This shell joins a drone's 97 mm nose cap to its fuselage frame, lies in sun and rain, and is landed on; 100 are needed a year. Measured from nose tip and axis, the cap ends at 79 mm with a 92 mm bore 10 deep and M3 screws at 74 mm (60°, 120°, 270°), and the frame's face at 141, 64 wide and from 14.5 below to 13.5 above, has M3 threads 27.5 either side, 3 above and 10.5 below, with 3 mm dowels midway, and a 2 mm aluminium plate inside the shell's rear wall takes the screws' heads; the fuselage there is 84 wide and reaches 40.5 below, and wing roots need the space above 16.5 behind 127. It holds a 66.5 × 60.5 × 74 battery with 11.5 corners from 48.3 back, a satellite receiver on top, an 8 mm socket 7 below the axis, a passage for a 10.2 × 5.2 plug and an 11 × 11 antenna centred at 143, 29 below, while launch presses 400 N aft.

The receiver and antenna need a shell that radio passes through, and it lies in the sun, so I print it in ASA. It stands on its rear wall, which lays the layers across the axis, and launch presses them together. Walls are 4 mm, but 2 mm in the spigot, which launch passes by, as the cap presses on the shoulder behind it. In the round wall 400 N over about 1,170 mm² is only 0.3 MPa, and the rest is for landings. The rear wall works harder: the frame ends 32 mm from the middle, and the side walls stand some 8 mm further out. 200 N a side on that lever bends a 28 mm width of the 4 mm wall with about 21 MPa, roughly half of the 40 MPa that ASA bears along its layers.

A 91.8 mm spigot enters the cap with 0.1 mm a side. Ribs behind the three screws give the threaded inserts depth. Four more ribs, at radius 40.5, guide the battery's corners, which reach 40.2. They end in feet at 122.3 mm that take its launch load.

Behind the round length the shell tapers to an ellipse 84.8 mm wide, and a step at 127 mm clears the wing roots. The rear wall has the screw and dowel holes, the socket's hole and a 12 × 7 mm opening for the plug, with a raised collar. The antenna sits in a rounded pocket 3.6 mm deep, slotted for its lead.

CAD program (FreeCAD, mm):

```python
"""Pod barrel."""

import FreeCAD as App
import Part
from FreeCAD import Vector

M3 = dict(d=3, clear=3.4, sink=6.8)
POD_R, POD_WALL = 48.5, 4
LAP_Y, SEAM_Y, SHOULDER_Y, STEP_Y, POD_END = 69, 79, 121, 127, 141
LAP_R = 46
LAP_GAP = 0.1
POD_TAPER = [(SHOULDER_Y, 47.9, 47.9, 0), (130, 46.9, 47.2, 0.6), (POD_END, 42.4, 44, 3)]  # y, half width, half height, centre
STEP_Z = 16.5
LEDGE_Y = 42.5
NOSE_SCREW_Y = 74
NOSE_SCREW_ANGLES = (60, 120, 270)
INSERT_D = 4
RIB_W, RIB_R, FOOT_R, FOOT_ANGLES = 8, 40.5, 29, (41, 139, 221, 319)  # four ribs guide the pod battery's corners and end in feet for it
POD_SCREWS = [(x, z) for x in (-27.5, 27.5) for z in (3, -10.5)]
POD_DOWELS = [(x, -3.75) for x in (-27.5, 27.5)]
POD_SOCKET_Z, SOCKET_HOLE, COLLAR_T, LEAD_HOLE = -7, 8.2, 1.2, (10, 22, -7.5, -0.5)  # x0, x1, z0, z1: it passes an XT30 plug
BACKPLATE_T = 2
SHELF_T = 2.5
ANTENNA_D = 11
ANTENNA_L = 11
ANTENNA_Y = 143
ANTENNA_Z = -29
ANTENNA_SLOT = 7
POD_BATTERY = (66.5, 74, 60.5)
POD_BUMPER_T = 5
BUMPER_SQUEEZE = 1.7
KEY_D = 3
GLUE_GAP = 0.1

Y_AXIS = Vector(0, 1, 0)


def station(y):
    """The plane across the fuselage at y; its normal points forward."""
    return App.Placement(Vector(0, y, 0), App.Rotation(Vector(1, 0, 0), 90))


def section(edge, y):
    """A closed curve, drawn in XY, as a wire across the fuselage at y."""
    wire = Part.Wire([edge])
    wire.Placement = station(y)
    return wire


def around(shape, angle):
    """Turn a shape about the fuselage's axis, from +x towards +z."""
    return shape.rotated(Vector(0, 0, 0), Vector(0, -1, 0), angle)


def rounded_box(x0, x1, z0, z1, r, y0, y1):
    box = Part.makeBox(x1 - x0, y1 - y0, z1 - z0, Vector(x0, y0, z0))
    corners = [e for e in box.Edges if abs(e.Vertexes[0].Y - e.Vertexes[1].Y) > 0.1]
    return box.makeFillet(r, corners)


def barrel_body(inset):
    """The barrel's outside, or the room inside it: a round length, a taper to the fuselage, and a step that clears the front hubs."""
    shoulder_r = POD_TAPER[0][1] - inset
    y, r = (LAP_Y, shoulder_r) if inset else (SEAM_Y, POD_R)
    length = Part.makeLoft([section(Part.makeCircle(r), y),
                            section(Part.makeCircle(shoulder_r), SHOULDER_Y)], True)
    length = around(length, 270)  # the seam lies at the bottom rib

    sections = []
    for k, (y, half_w, half_h, centre) in enumerate(POD_TAPER):
        if k:
            edge = Part.Ellipse(Vector(0, centre + half_h - inset, 0),
                                Vector(inset - half_w, centre, 0),
                                Vector(0, centre, 0)).toShape()
        else:
            edge = Part.makeCircle(half_w - inset)
        sections.append(section(edge, y - inset * k / 2))
    taper = Part.makeLoft(sections, True, False, False, 8)

    step = Part.makeBox(4 * POD_R, POD_R, POD_R, Vector(-2 * POD_R, STEP_Y - inset, STEP_Z - inset))
    return length.fuse(taper).cut(step)


SHELF_BACK = LEDGE_Y + SHELF_T
POD_BATTERY_Y = SHELF_BACK + POD_BUMPER_T - BUMPER_SQUEEZE
FOOT_Y = POD_BATTERY_Y + POD_BATTERY[1]


def barrel_room():
    rib = Part.makeBox(POD_R - RIB_R, POD_END - LAP_Y, RIB_W, Vector(RIB_R, LAP_Y, -RIB_W / 2))
    foot = Part.makeBox(POD_R - FOOT_R, POD_END - FOOT_Y, RIB_W, Vector(FOOT_R, FOOT_Y, -RIB_W / 2))
    footed_rib = rib.fuse(foot).removeSplitter()
    ribs = [around(rib, a) for a in NOSE_SCREW_ANGLES] + [around(footed_rib, a) for a in FOOT_ANGLES]
    room = barrel_body(POD_WALL)
    for shape in ribs:
        room = room.cut(shape)
    return room


def lead_hole(y0, y1, grow=0):
    x0, x1, z0, z1 = LEAD_HOLE
    return rounded_box(x0 - grow, x1 + grow, z0 - grow, z1 + grow, 2 + grow, y0, y1)


def rear_wall_hole(x, z, r):
    return Part.makeCylinder(r, POD_WALL, Vector(x, POD_END - POD_WALL, z), Y_AXIS)


def antenna_room():
    length = ANTENNA_L + 2 * GLUE_GAP
    z0 = ANTENNA_Z - length / 2
    slot = Part.makeBox(ANTENNA_SLOT, POD_WALL, length, Vector(-ANTENNA_SLOT / 2, POD_END - POD_WALL, z0))
    antenna = Part.makeCylinder(ANTENNA_D / 2 + GLUE_GAP, length, Vector(0, ANTENNA_Y, z0))
    return slot.fuse(antenna).removeSplitter()


def make_pod_barrel():
    lap = Part.makeCylinder(LAP_R - LAP_GAP, SEAM_Y - LAP_Y - LAP_GAP, Vector(0, LAP_Y + LAP_GAP, 0), Y_AXIS)
    part = barrel_body(0).fuse(lap).cut(barrel_room())

    wall_y = POD_END - POD_WALL
    part = part.fuse(lead_hole(wall_y - BACKPLATE_T, wall_y, COLLAR_T))

    holes = [lead_hole(wall_y - BACKPLATE_T, POD_END)]
    holes += [rear_wall_hole(x, z, M3["clear"] / 2) for x, z in POD_SCREWS]
    holes.append(rear_wall_hole(0, POD_SOCKET_Z, SOCKET_HOLE / 2))
    holes += [rear_wall_hole(x, z, KEY_D / 2 + 0.15) for x, z in POD_DOWELS]
    holes.append(antenna_room())

    drilled = Part.makeCylinder(INSERT_D / 2, POD_R - RIB_R + 1.5, Vector(RIB_R - 1, NOSE_SCREW_Y, 0), Vector(1, 0, 0))
    holes += [around(drilled, a) for a in NOSE_SCREW_ANGLES]
    for hole in holes:
        part = part.cut(hole)
    return part


result = make_pod_barrel()
Part.show(result)
```
